- Holds a 5.5 kg battery pack down in the sheet-metal bay that carries it into a mobile robot from below.
- Datum: the top of the bay's floor, at the pack's centre.
- The pack is 180 mm wide, 170 mm long and 95 mm high. A foam pad, 36 x 140 mm and 5 mm thick, goes on top and should be squeezed to 3.5 mm.
- The floor has two M5 threads on the centreline, 96 mm ahead of and behind the centre.
- The bay rises through a frame opening that leaves a slot 44 mm wide and 212 mm long for this part. The next plate is 116 mm above the datum.
- A plug stands on the pack's top, 76 mm to one side of the centre, and must stay free.
- Loads: the pack lifting with its own weight, 54 N, as the robot drops off a sill; and the pull that frees the plug when the bay is lowered.
- Indoors. 1,500 a year.

A hat-shaped strip over the pack does the job with two screws and leaves the plug free. It is laser-cut from 1.5 mm mild steel, bent four times and powder-coated.

At 40 mm wide it passes the 44 mm slot with 2 mm a side and covers the 36 mm pad. The legs stand 170.6 mm apart inside, so they also keep the pack from sliding lengthways. The roof's underside is 98.5 mm above the floor, which squeezes the pad by 30 % and takes up the pack's tolerance in height. The top comes to 100 mm, 16 mm below the plate above.

The feet reach 104 mm from the centre, inside the 212 mm slot, with 5.5 mm holes over the threads. If the roof is taken as hinged at the legs, 54 N spread over the pad bends it with 1.4 N m. On a 15 mm³ section that is 92 MPa, well below yield. The plug's pull and the squeezed pad's push are still to be measured.

The part in build123d (millimetres):

```python
"""Battery strap."""

import math
from functools import cache
from build123d import *

GAP = 0.3
BATTERY = (180, 170, 95)
BATTERY_Y = -15
BAY_T = 1.5
STRAP_SCREW = BATTERY[1] / 2 + 11
STRAP_W = 40
PAD_GAP = 3.5
CLEAR = {3: 3.4, 4: 4.5, 5: 5.5, 6: 6.6, 8: 9}  # ISO 273 clearance holes
SIDES = (-1, 1)
Z = Vector(0, 0, 1)


def sin(angle):
    return math.sin(math.radians(angle))


def tan(angle):
    return math.tan(math.radians(angle))


def mirrored(half):
    """The corners of a symmetric outline from those of its +x half."""
    return [*half, *((-x, *rest) for x, *rest in reversed(half))]


def corner(before, at, after, radius):
    """Start, middle and end of the arc that rounds a corner."""
    u, v = (before - at).normalized(), (after - at).normalized()
    half = u.get_angle(v) / 2
    return at + u * (radius / tan(half)), at + (u + v).normalized() * (radius / sin(half) - radius), at + v * (radius / tan(half))


def path(corners, closed=False):
    """A wire of lines and arcs through corners (x, y) or (x, y, radius)."""
    at = [Vector(*c[:2]) for c in corners]
    turns = [corner(at[k - 1], at[k], at[(k + 1) % len(at)], c[2]) if len(c) > 2 and c[2] else (at[k],) for k, c in enumerate(corners)]
    edges = []
    for k, turn in enumerate(turns):
        edges += [Edge.make_three_point_arc(*turn)] if len(turn) > 1 else []
        edges += [Edge.make_line(turn[-1], turns[(k + 1) % len(at)][0])] if closed or k + 1 < len(at) else []
    return Wire(edges)


def outline(corners):
    """The face inside such corners, looking up +z."""
    area = sum(a[0] * b[1] - a[1] * b[0] for a, b in zip(corners, corners[1:] + corners[:1]))
    return Face(path(corners if area > 0 else corners[::-1], closed=True))


def folded(middle, t):
    """The section of a sheet t thick along a middle line, its bends of inside radius t."""
    at, flanks = [Vector(*p) for p in middle], ([], [])
    ways = [(b - a).normalized() for a, b in zip(at, at[1:])]
    for p, u, v in zip(at, ways[:1] + ways, ways + ways[-1:]):
        out, turn = Z.cross(u + v) * (t / 2 / (1 + u.dot(v))), u.cross(v).Z
        for flank, side in zip(flanks, SIDES):
            q = p + out * side
            flank.append((q.X, q.Y, 0 if abs(turn) < 1e-6 else t if turn * side > 0 else 2 * t))
    return outline(flanks[0] + flanks[1][::-1])


def rod(d, start, end):
    return Solid.make_cylinder(d / 2, end - start, Plane.XY.offset(start))


FROM_SIDE = Plane.YZ


def drilled(spots, d, low=-1, high=20):
    """Holes along z through the piece that is being built."""
    with Locations(*spots):
        add(rod(d, low, high), mode=Mode.SUBTRACT)


def shifted(spots, x=0, y=0):
    return [(u + x, v + y) for u, v in spots]


STRAP_BOLTS = [(0, BATTERY_Y + end * STRAP_SCREW) for end in SIDES]


@cache
def make_battery_strap():
    half, top = (BATTERY[1] + BAY_T) / 2 + GAP, BATTERY[2] + PAD_GAP + BAY_T / 2
    with BuildPart() as strap:
        extrude(FROM_SIDE * folded(mirrored([(STRAP_SCREW + 8, BAY_T / 2), (half, BAY_T / 2), (half, top)]), BAY_T), STRAP_W / 2, both=True)
        drilled(shifted(STRAP_BOLTS, y=-BATTERY_Y), CLEAR[5])
    return strap.part


result = make_battery_strap()
```
